Wearers of a hip walking aid set its strength with this knob, by feel, behind the hip and often with weak hands.

It drives a steel screw that stands out of the pod's end. From the pod's end face, the screw reaches 7.7 mm. It is 8 mm across, with two flats 5.5 mm apart along its last 7 mm and an M3 thread in its end. The knob turns with it, eight turns from stop to stop, and must not rub on the pod.

Normal turning takes up to 0.4 N m. Someone will force it against a stop, so allow for 1.5 N m. The pod's end is 31 mm wide, and clothing lies 16 mm from the screw's axis. Nothing limits the length. It meets sweat and rain. There is one on each hip, which makes 10,000 a year.

The room allows about 31 mm across. I take 27 mm, so 0.4 N m needs about 30 N at the rim. Fourteen flutes give a weak or wet hand something to hold.

Forcing is the strength case. The flats are 5.8 mm wide and the hub grips them over 6.8 mm, so 1.5 N m presses with 6 × 1,500 / (5.8² × 6.8) = 39 MPa at the edges. PA6-GF30 takes that.

The knob is 13 mm long and starts 0.7 mm from the pod, so it turns clear. It is a cup with a 2.5 mm side wall round a central hub, which avoids a thick lump that would sink in moulding. The flutes leave about 1.8 mm of wall.

An M3 screw holds the knob on, with its head sunk in a 7 mm recess. The outside has 4° of draft and a 2.5 mm rounded edge, which is kind to clothing.

The model, in CadQuery:

```python
"""Knob. z = 0 is its open end, 0.7 from the pod's end face; z runs along the screw's axis, away from the pod."""

from math import radians, tan
import cadquery as cq

DRAFT = 0.6
ROOT_R = 0.6
RIM = [(-44, 0), (-40.7, 17), (-31.5, 31.5), (-17, 41), (0, 44), (15, 42.5), (30, 38), (54, 28.5), (71, 21.5), (84, 17), (98, 15.7), (119, 15.5)]  # half the pod's outline, x from the hip axis; the last point lies on the pod's end face
END_WALL_X = 112.3
SCREW_D = 8
SCREW_STUB = 16
SCREW_FLAT = 2.75
SCREW_FLAT_LENGTH = 7
THRUST_WASHER = (8.4, 16, 1.6)  # ISO 7089 M8
KNOB_D, KNOB_LENGTH, KNOB_WALL, KNOB_FLUTES, KNOB_GAP = 27, 13, 2.2, 14, 0.7
FLANGE_X = END_WALL_X - THRUST_WASHER[2]
KNOB_X = RIM[-1][0] + KNOB_GAP


def post(d, z0, z1, draft=DRAFT):
    """A boss or cored hole, d across at z0, that narrows toward z1."""
    height = abs(z1 - z0)
    return cq.Solid.makeCone(
        d / 2,
        d / 2 - height * tan(radians(draft)),
        height,
        cq.Vector(0, 0, z0),
        cq.Vector(0, 0, 1 if z1 > z0 else -1),
    )


KNOB_SEAT = FLANGE_X + SCREW_STUB - KNOB_X
KNOB_HUB_FOOT = KNOB_SEAT - SCREW_FLAT_LENGTH + 0.2

flute = post(4.4, KNOB_LENGTH, 1.5, draft=4)
flutes = (
    cq.Workplane("XY")
    .polarArray(KNOB_D / 2 + 0.6, 0, 360, KNOB_FLUTES)
    .eachpoint(lambda loc: flute.moved(loc))
)

room = cq.Workplane(obj=post(KNOB_D - 2 * KNOB_WALL - 0.6, 0, KNOB_LENGTH - KNOB_WALL, draft=4)).cut(
    cq.Workplane(obj=post(SCREW_D + 2 * KNOB_WALL, KNOB_LENGTH, KNOB_HUB_FOOT))
)
room_top = cq.selectors.BoxSelector(
    (-KNOB_D / 2, -KNOB_D / 2, KNOB_LENGTH - KNOB_WALL - 0.05),
    (KNOB_D / 2, KNOB_D / 2, KNOB_LENGTH - KNOB_WALL + 0.05),
    boundingbox=True,
)

screw_profile = (
    cq.Sketch()
    .circle(SCREW_D / 2 + 0.15)
    .rect(2 * SCREW_FLAT + 0.3, 2 * SCREW_D, mode="i")
)
screw_socket = (
    cq.Workplane("XY", origin=(0, 0, KNOB_HUB_FOOT))
    .placeSketch(screw_profile)
    .extrude(KNOB_SEAT - KNOB_HUB_FOOT, taper=DRAFT)
)

result = (
    cq.Workplane(obj=post(KNOB_D, 0, KNOB_LENGTH, draft=4))
    .edges(">Z")
    .fillet(2.5)
    .cut(flutes)
    .cut(room)
    .edges(room_top)
    .fillet(ROOT_R)
    .cut(screw_socket)
    .cut(cq.Workplane(obj=post(7, KNOB_LENGTH, KNOB_SEAT + KNOB_WALL, draft=2)))
    .cut(cq.Workplane(obj=post(3.3, KNOB_SEAT + KNOB_WALL, KNOB_SEAT)))
)
```
